- Back wall inside a robot's outer arm: it carries a conduit fitting on top and gives the plastic cover its fixing.
- Datum: elbow axis at the casting's rim; x forward, z up; mm.
- Casting: M4 threads at (−84, 0) and (−82, ±19). Everything at the rim stays within 92 of the axis.
- Cover, back: inner face at x = −71, leaning forward 0.6°; M4 screws at y = ±44.5, 14, 70, 156 and 242 up the slope.
- Cover, top: underside at z = 254; M4 at (−56, ±45).
- Cover, slot: 71 wide at the rim, open below, up the back and on over the top; the foot and the fitting's block pass through it.
- Fitting's block, on top at z = 254: centre x = −21, cables through a 50 way; its rear M4 screws at (−58, ±27). Another panel carries its front from x = 8.5.
- A motor, 80 square, stands on the axis up to z = 44.
- Load: the conduit's spring and sway.
- Indoors. 400 a year.

The part joins three levels: a rim, a leaning wall and a top. One strip of 5052-H32 sheet, 3 thick, laser cut and bent twice, does this without a joint, and the alloy bends on a radius of one thickness without cracking.

The foot turns backward, where the casting has its threads and a driver comes down freely behind the wall. It is trimmed to a radius of 91. The top turns forward to x = 8, half a millimetre short of the next panel. The wall leans by the same 0.6° as the cover, so the cover lies flat on it.

The wall and top are 104 wide, which leaves 7.5 outside the cover's screws in the wall and 7 in the top, where a pressed-in M4 nut needs 6.9 from its middle to the sheet's edge. A width of 102 would leave only 6.5 and 6. The foot is 68 wide and passes through the cover's slot with 1.5 to spare on each side.

Sheet of 3 is too thin for a good M4 thread, so twelve holes of 5.4 take pressed-in nuts: eight in the wall and four in the top. Six of them lie too near the upper bend to stay round if cut to size in the flat sheet: the fitting's two start 1.7 from it, the cover's two in the top 3.7 and the wall's upper two 3.4, where two thicknesses, 6, are needed. So these six are laser cut at 4 and drilled to 5.4 after bending, before the nuts go in. The fitting's way is a plain 50 hole.

CAD program (FreeCAD, mm):

```python
"""Rear panel. Here z = 0 lies 80 below the casting's rim, so the brief's z is this z less 80; x and y are the same."""

import math
import FreeCAD as App
import Part
from FreeCAD import Vector

CLEAR = {3: 3.4, 4: 4.5, 5: 5.5, 6: 6.6, 8: 9, 14: 15.5}
CLINCH_HOLE = {3: 4.2, 4: 5.4}  # the six by the upper bend are laser cut at 4, and drilled to this after bending
SKIRT_PLAN = [(0, 0, 96), (113, 0, 96), (446, -11, 61), (446, 11, 61), (113, 0, 96)]
OUTER_DEPTH = 80
OUTER_INSET = 4.5
COVER_WALL, COVER_DRAFT = 3, 0.6
REAR_FACE = -74
REAR_RECESS = 51
REAR_SCREWS = [(side * 44.5, rise) for side in (-1, 1) for rise in (14, 70, 156, 242)]
TOP_SCREWS = [(x, side * y) for x, y in ((-56, 45), (144.5, 25)) for side in (-1, 1)]  # through the cover's top; the last two enter the next panel
PANEL = 3
PANEL_TOP = 334
PANEL_JOINT = 8
REAR_PANEL_WIDTH = 104  # a pressed-in M4 nut needs 6.9 from its middle to the sheet's edge
FOOT_WIDTH, FOOT_SCREWS = 68, [(-84, 0), (-82, -19), (-82, 19)]
ELBOW_X = -21
ELBOW_SEAT_SCREWS = (74, 54)
CONDUIT_THREAD = 50
DOWN = Vector(0, 0, -1)


def slope(degrees):
    return math.tan(math.radians(degrees))


def corners(size, x=0, y=0):
    return [(x + u * size[0] / 2, y + v * size[1] / 2) for u in (-1, 1) for v in (-1, 1)]


def above(z, points):
    """Places for holes and screws that enter a face from above."""
    return [Vector(x, y, z) for x, y in points]


def bored(diameter, depth, spot, direction=DOWN):
    """A drill that enters at spot, and runs 1 over at both ends."""
    return Part.makeCylinder(diameter / 2, depth + 2, spot - direction, direction)


def bend(shape, points, radius):
    """Round the edges across the sheet that pass through points."""
    edges = [e for e in shape.Edges if any(e.CenterOfMass.distanceToPoint(p) < 0.01 for p in points)]
    return shape.makeFillet(radius, edges)


# x points into the cover, z up its rear face
REAR_PLANE = App.Placement(Vector(REAR_FACE, 0, OUTER_DEPTH), App.Rotation(Vector(0, 1, 0), COVER_DRAFT))


def wall_point(depth, z):
    """The point at height z on the plane that lies depth inside the cover's rear face."""
    origin = REAR_PLANE.multVec(Vector(depth, 0, 0))
    return Vector(origin.x + (z - origin.z) * slope(COVER_DRAFT), 0, z)


ELBOW_SEAT_SPOTS = corners(ELBOW_SEAT_SCREWS, ELBOW_X)
EAR_FROM = OUTER_DEPTH + 2 * PANEL + 1  # the wall widens above the foot's bend
FOOT_RADIUS = SKIRT_PLAN[0][2] - OUTER_INSET - 0.5

# The bent sheet, with the foot 1 too long until its end is rounded
foot_outer = wall_point(COVER_WALL + PANEL, OUTER_DEPTH)
foot_inner = wall_point(COVER_WALL, OUTER_DEPTH + PANEL)
top_outer = wall_point(COVER_WALL, PANEL_TOP)
top_inner = wall_point(COVER_WALL + PANEL, PANEL_TOP - PANEL)
points = [
    Vector(-FOOT_RADIUS - 1, 0, OUTER_DEPTH),
    foot_outer,
    top_inner,
    Vector(PANEL_JOINT, 0, PANEL_TOP - PANEL),
    Vector(PANEL_JOINT, 0, PANEL_TOP),
    top_outer,
    foot_inner,
    Vector(-FOOT_RADIUS - 1, 0, OUTER_DEPTH + PANEL),
]
edge = Part.Face(Part.makePolygon(points + points[:1]))
edge.translate(Vector(0, -REAR_PANEL_WIDTH / 2, 0))
panel = edge.extrude(Vector(0, REAR_PANEL_WIDTH, 0))
panel = bend(panel, [foot_inner, top_inner], PANEL)
panel = bend(panel, [foot_outer, top_outer], 2 * PANEL)

# Recesses beside the foot
for side in (-1, 1):
    middle = side * (FOOT_WIDTH / 2 + REAR_RECESS)
    corner = Vector(REAR_FACE - REAR_RECESS, middle - REAR_RECESS, EAR_FROM - 4 * PANEL)
    panel = panel.cut(Part.makeBox(2 * REAR_RECESS, 2 * REAR_RECESS, 4 * PANEL, corner))

# Round end of the foot
foot_end = Part.makeBox(FOOT_RADIUS + 2, FOOT_WIDTH + 2, PANEL + 2,
                        Vector(-FOOT_RADIUS - 2, -FOOT_WIDTH / 2 - 1, OUTER_DEPTH - 1))
foot_end = foot_end.cut(Part.makeCylinder(FOOT_RADIUS, PANEL + 4, Vector(0, 0, OUTER_DEPTH - 2)))
panel = panel.cut(foot_end)

# Holes
holes = [bored(CLEAR[4], PANEL, spot) for spot in above(OUTER_DEPTH + PANEL, FOOT_SCREWS)]
for diameter, spots in ((CONDUIT_THREAD, [(ELBOW_X, 0)]), (CLINCH_HOLE[4], ELBOW_SEAT_SPOTS[:2] + TOP_SCREWS[:2])):
    holes += [bored(diameter, PANEL, spot) for spot in above(PANEL_TOP, spots)]
inward = REAR_PLANE.Rotation.multVec(Vector(1, 0, 0))
for y, rise in REAR_SCREWS:
    holes.append(bored(CLINCH_HOLE[4], PANEL, REAR_PLANE.multVec(Vector(COVER_WALL, y, rise)), inward))
for hole in holes:
    panel = panel.cut(hole)

result = panel.removeSplitter()
Part.show(result)
```
